A clockwork toy is serviced from below, and this part closes the box and carries the works out with it. The opening is 133 x 62 mm. Take its centre as datum, x along the box. The strips that it screws to lie 6 mm above the table and are piloted for 2.5 mm countersunk wood screws. Two belong to the box, at x = ±60.5. Two carry the works, at x = -47 and +40. Every strip has its pilots at y = ±23.

The works weigh up to 250 g; allow 25 N for a jolt. Nothing may stand below the box's lower edge. Humidity runs from 40 to 65 %, and the part must still drop out by hand after a damp summer. 300 a year.

The gap between strips and table sets the thickness at 6 mm. I make the board 132.4 x 61.4 mm, which leaves 0.3 mm all round. The grain runs lengthwise. Mahogany grows about 0.2 % across the grain for each percent of moisture, so the 4 % or so that it takes up from 40 to 65 % humidity adds 0.5 mm to the width and uses up most of the 0.6 mm there. That is close, so a damp board has to be tried.

Eight holes of 2.7 mm match the pilots. Their 5.2 mm countersinks take the 5 mm heads below the surface, so the box sits flat. The inner four hold the works to the board and the outer four hold the board to the box. Undoing only the outer four brings everything out together.

Strength isn't critical: 25 N in the middle of a 121 mm span gives about 2 MPa. The board is sawn, drilled and countersunk.

The part in CadQuery (millimetres):

```python
"""Bottom. It lies on its upper face."""

import cadquery as cq

BOX_L, BOX_W, WALL = 145, 74, 6
INSIDE_L, INSIDE_W = BOX_L - 2 * WALL, BOX_W - 2 * WALL
BOTTOM_PLAY = 0.3
CLEAT = 12  # square strips that take the bottom's screws
BOTTOM_SCREW_Y = 23
SCREW_HOLE = 2.7
SCREW_SINK = 5.2
CLEAT_X, CLEAT_L = (INSIDE_L - CLEAT) / 2, INSIDE_W - 2 * BOTTOM_PLAY
BEARER_X = (-47, 40)
BOTTOM_SCREWS = [(x, side * BOTTOM_SCREW_Y) for x in (-CLEAT_X, CLEAT_X) for side in (-1, 1)]
BEARER_SCREWS = [(x, side * BOTTOM_SCREW_Y) for x in BEARER_X for side in (-1, 1)]

board = (
    cq.Workplane("XY", origin=(0, 0, -WALL))
    .box(INSIDE_L - 2 * BOTTOM_PLAY, CLEAT_L, WALL, centered=(True, True, False))
    .faces(">Z")
    .workplane(origin=(0, 0, 0))
    .pushPoints(BOTTOM_SCREWS + BEARER_SCREWS)
    .cskHole(SCREW_HOLE, SCREW_SINK, 90)
)

result = board
```
